In a servo's gear train this wheel takes the drive from the motor, turning 6.125 times slower than a pinion of 8 teeth (module 0.3, 20°, profile shift +0.5, 3.2 mm over the tips) that stands 8.6 mm away; at stall it carries 0.12 N·m, and unloaded it turns at about 5,000 rpm in grease. With the thrust face below it as zero, the next gear's wheel passes over it at 1.25 mm, and the nest round it is 15.7 mm across. It is fixed to a steel pinion whose 13 teeth (module 0.3, 20°, profile shift +0.4, thinned by 0.025 mm) are turned down to 4.2 mm diameter over the lowest 0.8 mm, starting at 0.05 mm, and which carries it on the shaft; the yearly number is 20,000.

Forty-nine teeth give the ratio. Over the tips that is 15.1 mm, which leaves 0.3 mm to the nest.

The load is light: 0.12 N·m at a 7.4 mm radius is 16 N on the teeth. A face of 0.8 mm is enough, and matches the length of the pinion's turned-down end. It also leaves 0.4 mm below the next wheel. At that load there is no need to harden, so I use free-cutting stainless 303, turned and hobbed, and avoid the distortion that quenching would bring to so thin a disc.

The torque goes to the pinion through teeth, not friction. The centre is bored 3.6 mm and broached to the pinion's own tooth form, 0.02 mm tight over the tips. The socket is countersunk on the side where the pinion enters, so that it centres before it is pressed home.

The part in CadQuery (millimetres):

```python
"""First wheel. Its underside is z = 0 here, 0.05 mm above the thrust face that the brief measures from."""

from math import acos, cos, degrees, pi, radians, sin, tan
import cadquery as cq

EDGE = 0.1
PRESS = 0.02
OUTPUT_X = -10
STAGE_1 = 0.3, 20, (8, 49), 0.5, 3.2, 0.05
STAGE_2 = 0.3, 20, (13, 41), 0.4, 4.7, 0.05
CENTRE_X = OUTPUT_X + 10.3
OUTER_X, MOTOR_X = CENTRE_X + 8.05, CENTRE_X + 8.6
WHEEL_1_T = 0.8
STUB_1 = (4.2, WHEEL_1_T)
SOCKET_1_D = 3.6


class Gear:
    def __init__(self, module, angle, teeth, shift, tip_d, thinning):
        self.module = module
        self.angle = angle
        self.teeth = teeth
        self.shift = shift
        self.tip_d = tip_d
        self.thinning = thinning


def polar(radius, angle):
    return radius * cos(radians(angle)), radius * sin(radians(angle))


def involute(angle):
    return tan(angle) - angle


def gear_pair(stage, centres):
    """A stage's pinion, and its wheel with the shift that this centre distance asks for."""
    module, angle, (few, many), shift, tip_d, backlash = stage
    pressure = radians(angle)
    working = acos(module * (few + many) / 2 * cos(pressure) / centres)
    wheel_shift = round((few + many) * (involute(working) - involute(pressure)) / 2 / tan(pressure) - shift, 3)
    wheel_tip_d = round(module * (many + 2 + 2 * wheel_shift), 1)
    return Gear(module, angle, few, shift, tip_d, backlash / 2), Gear(module, angle, many, wheel_shift, wheel_tip_d, backlash / 2)


WHEEL_1 = gear_pair(STAGE_1, MOTOR_X - CENTRE_X)[1]
PINION_1 = gear_pair(STAGE_2, OUTER_X - CENTRE_X)[0]


def half_tooth(gear, radius):
    """Half the angle that an involute tooth spans at this radius, in degrees."""
    pitch, pressure = gear.module * gear.teeth / 2, radians(gear.angle)
    thickness = gear.module * (pi / 2 + 2 * gear.shift * tan(pressure)) - gear.thinning
    return degrees(thickness / 2 / pitch + involute(pressure) - involute(acos(min(pitch * cos(pressure) / radius, 1))))


def gear_outline(gear):
    """Involute spur teeth, the first one on +x."""
    tip, root = gear.tip_d / 2, gear.module * (gear.teeth / 2 + gear.shift - 1.25)
    foot = max(root, gear.module * gear.teeth / 2 * cos(radians(gear.angle)))
    flank = [(r, half_tooth(gear, r)) for r in (foot, (foot + tip) / 2, tip)]
    step = 360 / gear.teeth
    outline = cq.Workplane("XY").moveTo(*polar(foot, -flank[0][1]))
    for middle in (k * step for k in range(gear.teeth)):
        rise = [polar(r, middle - half) for r, half in flank]
        fall = [polar(r, middle + half) for r, half in reversed(flank)]
        gap = [polar(root, middle + turn) for turn in (flank[0][1], step / 2, step - flank[0][1])]
        outline = (
            outline.threePointArc(rise[1], rise[2])
            .threePointArc(polar(tip, middle), fall[0])
            .threePointArc(fall[1], fall[2])
        )
        if foot > root:
            outline = outline.lineTo(*gap[0])
        outline = outline.threePointArc(gap[1], gap[2])
        if foot > root:
            outline = outline.lineTo(*polar(foot, middle + step - flank[0][1]))
    return outline.close()


def tip_bevel(gear, z, size):
    """The ring that bevels the teeth's upper ends at this height; a negative size bevels their lower ends."""
    tip, run_out = gear.tip_d / 2, size * (1 + EDGE / abs(size))
    return (
        cq.Workplane("XZ")
        .polyline([(tip - abs(size), z), (tip + EDGE, z - run_out), (tip + EDGE, z)])
        .close()
        .revolve(360, (0, 0), (0, 1))
    )


def socket_points(gear, minor_d, major_d):
    """Corners of the broached socket that takes these teeth."""
    flank = [(r, half_tooth(gear, r)) for r in (minor_d / 2, (minor_d + major_d) / 4, major_d / 2)]
    tooth = [(r, -half) for r, half in flank] + flank[::-1]
    return [polar(r, k * 360 / gear.teeth + turn) for k in range(gear.teeth) for r, turn in tooth]


def stub_socket(gear, stub, minor_d):
    return socket_points(gear, minor_d, stub[0] - PRESS)


def socket(gear, stub, minor_d, z):
    """The room of a toothed socket for a pinion's stub, countersunk at its mouth z to centre it."""
    depth = (stub[0] - minor_d) / 2 + 2 * EDGE
    countersink = cq.Solid.makeCone(minor_d / 2 - EDGE, stub[0] / 2 + EDGE, depth, pnt=cq.Vector(0, 0, z - depth))
    return (
        cq.Workplane("XY")
        .polyline(stub_socket(gear, stub, minor_d))
        .close()
        .extrude(z)
        .union(cq.Workplane(obj=countersink))
    )


gear = WHEEL_1
thickness = WHEEL_1_T
bevel = EDGE
socket_room = socket(PINION_1, STUB_1, SOCKET_1_D, WHEEL_1_T)

result = (
    gear_outline(gear)
    .extrude(thickness)
    .cut(tip_bevel(gear, thickness, bevel))
    .cut(socket_room)
)
```
